- Job: backs the thin upper rim of a patrol robot's skirt from inside, so that a knee or trolley cannot push it in.
- Datum: x outward, with the skirt's inner face at x = 0.5 near its rim; z is height above the ground.
- Skirt: rim at z = 191. Its inner face leans in by about 1 mm down to z = 170. It is slid on from below, over this piece.
- Hangs from: a 3 mm plate, underside z = 223, with 4.5 mm holes at x = −42 and −53, reached from above.
- In the way: a rail under that plate, down to z = 213, its inner face as far in as x = −24.5. Also a moving bumper, underside z = 194, that comes in to x = −9.
- Load: 100 N inward at z = 180.
- Indoors, 800 a year.

The stay has to hang from a plate, pass under a rail and a moving bumper, and come up against a leaning wall. That hooked path suits sintered PA12: no tool, and the pad can follow the skirt's slope.

The foot lies flat under the plate from x = −26 to −58, so it starts 1.5 mm behind the rail. An M4 insert at −42 takes the screw, and a 4 mm peg in the second hole stops the stay from turning. From the foot an arm slopes outward and down. Its upper corner near the pad is at z = 190, 4 mm below the bumper. The lower end of the pad is rounded and set back, so the skirt rides up over it.

The arm is about 20 mm deep and 14 mm wide. At its root 100 N × 30 mm gives 3 N m and about 3 MPa, far below what PA12 bears. The foot levers on its inner end, 16 mm from the screw, which pulls 100 × 43 / 16 = 270 N.

The model, in build123d:

```python
"""Rim stay."""

from functools import cache
from build123d import *

WALL = 3  # formed ABS covers
STAY_W = 14
STAY_SCREW = -42
STAY_PIN = -53
STAY_Z0 = 170
STAY_Z1 = 188
STAY_BACK = 26
STAY_L = 58
BELT_Z1 = 229
EDGE_BAR = 10
UPPER_T = 3
UPPER_TOP = BELT_Z1 - WALL
UPPER_Z = UPPER_TOP - UPPER_T
EDGE_Z0 = UPPER_Z - EDGE_BAR
UP = (0, 0, 1)
DOWN = (0, 0, -1)


def polygon(corners):
    """A flat face through corners (x, y) or (x, y, rounding)."""
    face = Face(Wire.make_polygon([c[:2] for c in corners]))
    for corner in corners:
        if len(corner) > 2 and corner[2]:
            face = face.fillet_2d(corner[2], [face.vertices().sort_by_distance((*corner[:2], 0))[0]])
    return face if face.normal_at().Z > 0 else -face


def rod(d, start, way, length):
    return Solid.make_cylinder(d / 2, length, Plane(start, z_dir=way))


def insert_hole(d, start, way):
    return rod(d + 1, start, way, 2 * d + 1)


def cut(*shapes):
    add(list(shapes), mode=Mode.SUBTRACT)


@cache
def make_rim_stay():
    """Hangs from the upper plate, and reaches under rail and belt to back the skirt's rim, which slides up over it; x = 0 is its pad."""
    with BuildPart() as part:
        with BuildSketch(Plane.XZ):
            add(polygon([(-4, STAY_Z0 - 8, 2), (-0.9, STAY_Z0, 4), (0, STAY_Z1, 1), (-12, STAY_Z1 + 2), (-STAY_BACK, EDGE_Z0 - 3), (-STAY_BACK, UPPER_Z),
                         (-STAY_L, UPPER_Z), (-STAY_L, UPPER_Z - 6, 3), (-14, STAY_Z0 - 8, 2)]))
        extrude(amount=STAY_W / 2, both=True)
        add(rod(4, (STAY_PIN, 0, UPPER_Z), UP, UPPER_T))
        cut(insert_hole(4, (STAY_SCREW, 0, UPPER_Z), DOWN))
    return part.part


result = make_rim_stay()
```
